- Joins the tops of two rods in a rack for stacked agar plates, and guides plates in from above. Two face each other on each rack, eight on a robot: 800 a year.
- Datum: the rack's axis, at the rods' shoulders; z up.
- Rods: 9.5 mm, at x ±32.5, y 41.5. Each ends in a 6.5 mm spigot, 2.8 mm high, with an M4 thread.
- Plates: 93 mm over the lid. The robot sets them down up to 2 mm off centre.
- The gripper's fingers travel vertically past the collar, their inner faces at x ±45.4, and must not touch it.
- A plate on its way up mustn't catch underneath.
- Sideways knocks of 50 N; peroxide wipes.

The plates fix the inside and the gripper fixes the ends. The bore is 95 mm, 1 mm clear of the lid all round. The collar stops at x ±42, which leaves the fingers 3.4 mm.

To catch a plate that comes down 2 mm off, the bore opens at 30° from z 18. At each end a horn rises 5 mm above the 20 mm body, and the cone reaches 103 mm across the horns' tips, 5 mm clear of a centred lid. Between the horns the collar stays low, over the screw heads. A 1 mm chamfer below keeps rising lids from catching.

It is milled from 6061 bar and anodised. Recesses 3 mm deep fit over the rods' spigots, so the spigots take sideways knocks and the M4 screws only clamp. Their heads sink 5 mm. The outside has a 26 mm scallop between the rods.

CAD program (build123d, mm):

```python
"""Rack collar. Joins two rods; the rack's middle is the origin. Its edge and its horns slope, and guide the plates in."""

import math
from build123d import *

CLEAR = {2: 2.4, 2.5: 2.9, 3: 3.4, 4: 4.5, 5: 5.5, 6: 6.6, 8: 9, 10: 10.5}
RACK_W = 82
RACK_R = 61
RACK_OPEN = 95
ROD_X = 32.5
ROD_Y = 41.5
COLLAR_H = 20
HORN_H = 5
ROD_SPIGOT = 6.5
ROD_SET = 3
COLLAR_LEAD, COLLAR_LEAD_H, COLLAR_EDGE = 30, 2, 1  # the lead-in's angle and its height under the horns; the chamfer underneath
UP, DOWN = (Align.CENTER, Align.CENTER, Align.MIN), (Align.CENTER, Align.CENTER, Align.MAX)
CUT = Mode.SUBTRACT
Z = Vector(0, 0, 1)
SIDES = (1, -1)


def tan(angle):
    return math.tan(math.radians(angle))


def facing(at, out, x=None):
    """A place whose z points out of a face."""
    return Location(Plane(origin=at, x_dir=x, z_dir=out))


def below(points, z):
    return [facing((p[0], p[1], z), -Z) for p in map(tuple, points)]


def outline(points, plane=Plane.XY):
    """A face through (u, v); a third number breaks that corner, a negative one rounds it."""
    flat, path, rounds = [Vector(*p[:2]) for p in points], [], []
    for k, (p, here) in enumerate(zip(points, flat)):
        size = p[2] if len(p) > 2 else 0
        if size > 0:
            path += [here + (flat[n % len(flat)] - here).normalized() * size for n in (k - 1, k + 1)]
        else:
            path.append(here)
            rounds += [(here, -size)] * (size < 0)
    if sum(a.X * b.Y - b.X * a.Y for a, b in zip(path, path[1:] + path[:1])) < 0:
        path.reverse()
    face = Face(Wire.make_polygon(path))
    for here, radius in rounds:
        face = face.fillet_2d(radius, [face.vertices().sort_by_distance(here)[0]])
    return plane * face


def half(points):
    """Half the section of a round piece, as (radius, z)."""
    return outline(points, Plane.XZ)


def hole(d, depth):
    Cylinder(d / 2, depth, align=DOWN, mode=CUT)


bore, top, start = RACK_OPEN / 2, COLLAR_H + HORN_H, COLLAR_H - COLLAR_LEAD_H
with BuildPart() as part:
    with BuildSketch():
        Circle(RACK_R - 1)
        Circle(bore, mode=CUT)
        with Locations((0, ROD_Y + 12)):
            Rectangle(RACK_W + 2, 40, mode=Mode.INTERSECT)
        fillet(vertices(), 2)
    extrude(amount=top)
    with Locations((0, ROD_Y, COLLAR_H)):
        Box(2 * ROD_X + 10, 2 * RACK_R, HORN_H, align=UP, mode=CUT)
    with Locations((0, RACK_R + 3, COLLAR_H)):
        hole(26, COLLAR_H - 4)
    with Locations(*[(side * ROD_X, ROD_Y, COLLAR_H) for side in SIDES]):
        hole(CLEAR[4], COLLAR_H)
        hole(7.5, 5)
    with Locations(*below([(side * ROD_X, ROD_Y) for side in SIDES], 0)):
        hole(ROD_SPIGOT + 0.1, ROD_SET)
    revolve(half([(0, 0), (bore + COLLAR_EDGE, 0), (bore - 1, COLLAR_EDGE + 1), (bore - tan(COLLAR_LEAD), start - 1), (bore + (top - start) * tan(COLLAR_LEAD), top), (0, top)]), Axis.Z, mode=CUT)

result = part.part
```
